Design the piece that clamps a BMX handlebar to the steerer. Datum: the steerer's axis at the top of the spacer on which the piece stands; x forward, z up.

The steerer is 28.6 mm in diameter and ends at z = 31. A 34 mm cap with a spigot 28.2 mm across and 2 mm long is pulled down onto the piece to preload the steering bearings, so it must never reach the steerer. After that the piece must lock to the steerer.

The bar, 22.2 mm, crosses at x = 40, z = 18. A front plate, 40 mm wide and 46 high, holds it with four M6 × 25 screws, 24 mm apart across and 34 mm in height. Their heads sit on ears 11 mm thick, whose rear faces are at x = 41.

The rider loads the grips with 540 N, 70 mm behind the bar's clamped axis. His knees may strike the piece. 3,000 a year.

Seen from the side the shape can stay constant, so I saw it 40 mm wide from a 6061 extrusion, then mill, bore and drill it. That needs no forging die.

It is 36 mm high. The cap's spigot then ends 3 mm above the steerer, which leaves room to preload. A 2 mm slit at the back and two M5 screws close it on the steerer; their heads sit nearly flush in counterbores, away from knees.

At the front the jaw grows to 46 mm, to match the plate. That leaves about 3 mm of metal on both sides of each M6 hole. The jaw's face stops 1 mm short of the bar's centre, so a 2 mm gap remains and the screws squeeze the bar. They enter 12 mm of thread, two diameters.

The grips twist the bar with 540 × 0.07 = 38 N·m. Four screws at 5 kN hold 2 × 0.15 × 20,000 × 0.0111 = 67 N·m.

Seen from the side and from above, the corners behind the jaw's face are rounded, and each side has a flute 1.5 mm deep. That alone would leave the long edges sharp, where the sawn sides and their milled tapers at the back meet the top, the underside and the jaw, and knees may strike them. So I mill them to a radius of 2 mm. Beside the steerer the top stays flat over 36 mm, enough for the 34 mm cap. The plate's designer is asked to round its four corners, seen from the front, to 2 mm as well, or they would stand proud of the jaw.

The part in CadQuery (millimetres):

```python
"""Stem. The origin is on the steerer's axis at half the stem's height, 18 mm above the brief's datum."""

import cadquery as cq

SLIT = 2
STEERER_D = 28.6
STEM_HEIGHT, STEM_WIDTH, STEM_REACH, STEM_BACK, STEM_JAW = 36, 40, 40, -27, 23
PINCH_X, PINCH_Z, PINCH_SEAT = -20, 9, 9
FLUTE_ENDS, FLUTE_R, FLUTE_DEPTH = (-4, 13), 8, 1.5
PLATE_SCREWS = (24, 34)
PLATE_TAPPED = 14
BAR_D = 22.2


def drilled(d, depth):
    """The room that a 118 degree drill leaves, from the origin along -x."""
    return (
        cq.Workplane("XZ")
        .polyline([(0, 0), (0, d / 2), (-depth, d / 2), (-depth - 0.3 * d, 0)])
        .close()
        .revolve(360, (0, 0, 0), (1, 0, 0))
    )


def stem_profile():
    """Seen from the side, without the bar's groove."""
    half, face = STEM_HEIGHT / 2, STEM_REACH - SLIT / 2
    return (
        cq.Workplane("XZ")
        .polyline([
            (STEM_BACK, -half), (19, -half), (24, -STEM_JAW), (face, -STEM_JAW),
            (face, STEM_JAW), (24, STEM_JAW), (19, half), (STEM_BACK, half),
        ])
        .close()
        .extrude(STEM_WIDTH / 2, both=True)
        .edges("|Y").filter(lambda e: abs(e.Center().x - 19) < 0.01).fillet(3)
        .edges("|Y").filter(lambda e: abs(e.Center().x - 24) < 0.01).fillet(4)
    )


def stem_plan():
    half = STEM_WIDTH / 2
    return (
        cq.Workplane("XY")
        .polyline([
            (STEM_BACK, -12), (-12, -half), (STEM_REACH, -half),
            (STEM_REACH, half), (-12, half), (STEM_BACK, 12),
        ])
        .close()
        .extrude(STEM_HEIGHT, both=True)
        .edges("|Z and <X").fillet(5)
        .edges("|Z").filter(lambda e: abs(e.Center().x + 12) < 0.01).fillet(15)
    )


PLATE_HOLES = [(j * PLATE_SCREWS[0] / 2, k * PLATE_SCREWS[1] / 2) for j in (1, -1) for k in (1, -1)]

bar = cq.Workplane("XZ").center(STEM_REACH, 0).circle(BAR_D / 2).extrude(STEM_WIDTH, both=True)
steerer = cq.Workplane("XY").circle(STEERER_D / 2).extrude(STEM_HEIGHT, both=True)
slit = cq.Workplane("XY").box(-2 * STEM_BACK, SLIT, STEM_HEIGHT).translate((STEM_BACK, 0, 0))

# Knees may strike the long edges: the round runs on from the back, along tapers and sides, to the jaw's face
stem = stem_profile().cut(bar).intersect(stem_plan()).edges("|Y and <X").fillet(2).cut(steerer).cut(slit)

# Counterbore, clearance hole and M5 thread along y, across a slit at y = 0
pinch_plane = cq.Workplane("ZX", origin=(0, 25, 0))
pinch_points = [(PINCH_Z, PINCH_X), (-PINCH_Z, PINCH_X)]
stem = (
    stem.copyWorkplane(pinch_plane)
    .pushPoints(pinch_points)
    .cboreHole(5.5, 9, 25 - PINCH_SEAT, depth=25)
    .copyWorkplane(pinch_plane)
    .pushPoints(pinch_points)
    .hole(5, 50)
)

back, front = FLUTE_ENDS
flute = (
    cq.Workplane("XZ")
    .moveTo(back - FLUTE_R, 0)
    .lineTo(back - FLUTE_R, 0.1)
    .tangentArcPoint((back - 0.1, FLUTE_R), relative=False)
    .lineTo(front + 0.1, FLUTE_R)
    .tangentArcPoint((front + FLUTE_R, 0.1), relative=False)
    .lineTo(front + FLUTE_R, 0)
    .close()
    .revolve(360, (0, 0, 0), (1, 0, 0))
)
for k in (1, -1):
    stem = stem.cut(flute.translate((0, k * (STEM_WIDTH / 2 + FLUTE_R - FLUTE_DEPTH), 0)))

for y, z in PLATE_HOLES:
    stem = stem.cut(drilled(6, PLATE_TAPPED + 2).translate((STEM_REACH - SLIT / 2, y, z)))

result = stem
```
